On the white back of a robot, a screen sits in an opening that is 4 mm too large all round. A dark facing has to hide that gap and tie screen, stop button and controls into one field.

Datum: the screen's middle, on the shell's flat back; u across, v up.

- The flat is about 340 mm wide at the middle and 850 mm tall, from v −440 to 415, narrower toward both ends.
- Screen: 268 × 476 mm, flush with the flat.
- Washers, 12 mm, clamp the shell itself at u ±60, v ±300.
- Stop pod: 76 × 112 mm with 14 mm corners, middle at v 344, standing 1 mm proud of the flat.
- Buttons and socket at u −45, 0 and 45, v −350, in 25 mm holes.
- Air slots, 60 × 6 mm, at u ±72, v 262, 274 and 286.
- No load but wiping. 200 a year.

The pod stands 1 mm proud, so a 1 mm facing ends flush with it. Black acrylic of that thickness is laser-cut in one pass, with clean edges and no tool, and is bonded flat to the shell.

The outline is a long oval, 320 mm wide and 829 mm tall. It stays on the flat and leaves about 10 mm beside the screen's corners.

The window is 269 × 477 mm, half a millimetre larger than the screen on each side. The panel therefore laps 3.5 mm over the shell's wider opening and hides it.

The screw holes are 14 mm, larger than the washers, so the clamping force goes into the shell and not into brittle acrylic. The pod has 1 mm of clearance all round. Button holes and air slots repeat those in the shell. The narrowest web, between the top slots and the screw holes, is about 4 mm.

The part in build123d (millimetres):

```python
"""Rear panel."""

from build123d import *

def pairs(*points):
    """Each point and its mirror image across x = 0."""
    return [(side * x, *rest) for x, *rest in points for side in SIDES]


def corners(x, y):
    return pairs((x, -y), (x, y))


SIDES = (1, -1)  # right, left, seen from behind the robot
PANEL_T, PANEL_GAP = 1, 0.5
REAR_OUTLINE = ((0, 412), (58, 394), (109, 340), (141, 268), (156, 150), (160, 0), (155, -150), (140, -255), (104, -343), (56, -398), (0, -417))
REAR_SCREEN = (268, 476)
REAR_SCREWS = corners(60, 300)
POD_V = 344
POD_FLANGE = (76, 112, 14)
POD_GAP = 1
BUTTON_AT, RELEASE_AT, SOCKET_AT = PORTS = (-45, -350), (0, -350), (45, -350)
PORT_ROOM = 25
VENTS, VENT = pairs((72, 262), (72, 274), (72, 286)), (60, 6)


def panel_outline(half_outline, more=0):
    with BuildSketch() as outline:
        with BuildLine():
            Spline(*half_outline, *[(-u, v) for u, v in half_outline[-2:0:-1]], periodic=True)
        make_face()
        if more:
            offset(amount=more)
    return outline.sketch


def pod_outline(more=0):
    width, length, radius = POD_FLANGE
    return Pos(0, POD_V) * RectangleRounded(width + 2 * more, length + 2 * more, radius + more, mode=Mode.PRIVATE)


def holes(groups):
    """Circles for (diameter, places) groups."""
    with BuildSketch() as pattern:
        for diameter, places in groups:
            with Locations(*places):
                Circle(diameter / 2)
    return pattern.sketch


outline, pod = panel_outline(REAR_OUTLINE), pod_outline(POD_GAP)
ports = holes([(14, REAR_SCREWS), (PORT_ROOM, PORTS)])  # the washers bear on the shell
with BuildPart() as panel:
    with BuildSketch():
        add(outline)
        Rectangle(REAR_SCREEN[0] + 2 * PANEL_GAP, REAR_SCREEN[1] + 2 * PANEL_GAP, mode=Mode.SUBTRACT)
        add([ports, pod], mode=Mode.SUBTRACT)
        with Locations(*VENTS):
            SlotOverall(*VENT, mode=Mode.SUBTRACT)
    extrude(amount=PANEL_T, dir=(0, 0, 1))

result = panel.part
```
